We need one removable nose for a flooded underwater hull. It comes off before every charge, so it must release from outside with a screwdriver or key. Take the hull's front edge as datum.

The hull is 326 mm outside and 317.4 mm inside. On each side, at axis height, its skin has countersunk M4 holes 22 and 45 mm aft of the edge. Screw heads inside the hull begin 57.7 mm aft of it. An 8 mm air hole in the hull's top, centred 19 mm aft of the edge, must stay open. A 40 mm water probe stands forward inside the nose, 20 mm below the axis. Its tip is 213 mm ahead of the datum and its sensing cells about 188 mm ahead, and they need fresh water as the vehicle moves at 1 m/s. Air must be able to leave. The nose may reach 400 mm forward. It sees salt water, sun and knocks against a quay, but no pressure difference.

The nose has to be smooth outside, carry its own fixings inside, and exist once. Sintering it in PA12 gives all that without a mould; it is then filled and painted.

Its outline is half an ellipse, 325 mm long, with a wall of about 4 mm. A 12 mm hole in the tip and slots of 70 × 5 mm in top and bottom let water through to the probe and most of the air out. The slots are centred 223 mm ahead of the hull's edge, by the probe's tip. The top slot ends 30 mm lower than the roof at the back of the nose; the air left there passes under the lap and out of the hull's air hole, which begins where the lap ends. Under 10 ml stays ahead of the lap.

A lap reaches 15 mm into the hull with 0.5 mm of radial play and centres the nose. Two side tabs, 28 mm high, go on to 57 mm, just short of the screw heads inside. They are 9 mm thick so that each can hold two M4 inserts 8 mm long, melted into 5 mm holes. The tabs clear the skin by only 0.15 mm, so the screws hardly bend it when they pull tight. Sintering holds only about 0.3%, which is 0.5 mm a side over 317 mm, so the tabs are sanded or built up with filler to that gap when the nose is first tried in the hull.

The model, in build123d:

```python
"""Nose. Half an ellipse, with a lap and two tabs that take the screws. X runs aft from the tip along the hull's axis, and Z is up; the hull's front edge is at X = 325."""

from build123d import *

CUT = Mode.SUBTRACT
NOSE = 325
HULL_R = 163
SKIN = 4.3
SHELL = 4
SLOT_L = 70
SIDE_SLOT_W = 5
NOSE_SLOT_X, NOSE_HOLE, NOSE_LAP, NOSE_TAB = 102, 12, 15, 57
NOSE_SCREWS = (347, 370)


def rod(d, start, end, mode=Mode.ADD):
    way = Vector(end) - Vector(start)
    add(Solid.make_cylinder(d / 2, way.length, Plane(start, z_dir=way)), mode=mode)


def spun(profile, axis=Axis.Z, mode=Mode.ADD):
    """Revolves a profile of (radius, length along the axis) about X or Z."""
    corners = [(r, 0, s) if axis == Axis.Z else (s, r, 0) for r, s in profile]
    revolve(Face(Wire.make_polygon(corners)), axis, mode=mode)


NOSE_FIT, TAB_R = HULL_R - SKIN - 0.5, HULL_R - SKIN - 0.15

lap_bore = NOSE_FIT - SHELL
with BuildPart() as nose:
    with BuildSketch():
        with Locations((NOSE, 0)):
            Ellipse(NOSE, HULL_R)
            Ellipse(NOSE - SHELL, HULL_R - SHELL, mode=CUT)
        with Locations((0, NOSE_HOLE / 2)):
            Rectangle(NOSE, HULL_R, align=(Align.MIN, Align.MIN), mode=Mode.INTERSECT)
        Polygon((NOSE - 10, lap_bore), (NOSE + NOSE_LAP, lap_bore), (NOSE + NOSE_LAP, NOSE_FIT - 1), (NOSE + NOSE_LAP - 1, NOSE_FIT),
                (NOSE, NOSE_FIT), (NOSE, HULL_R - 2), (NOSE - 18, HULL_R - 2), align=None)
    revolve(axis=Axis.X)
    with BuildSketch(Plane.YZ.offset(NOSE - 10)):
        Circle(TAB_R)
        Circle(TAB_R - 9, mode=CUT)
        Rectangle(2 * HULL_R, 28, mode=Mode.INTERSECT)
    extrude(amount=NOSE_TAB + 10)
    tip = NOSE + NOSE_TAB
    spun([(TAB_R - 1.5, tip + 1), (TAB_R + 0.5, tip - 3), (TAB_R + 0.5, tip + 1)], Axis.X, CUT)
    for x in NOSE_SCREWS:
        rod(5, (x, -HULL_R, 0), (x, HULL_R, 0), CUT)
    with BuildSketch():
        with Locations((NOSE_SLOT_X, 0)):
            SlotOverall(SLOT_L, SIDE_SLOT_W)
    extrude(amount=HULL_R, both=True, mode=CUT)

result = nose.part
```
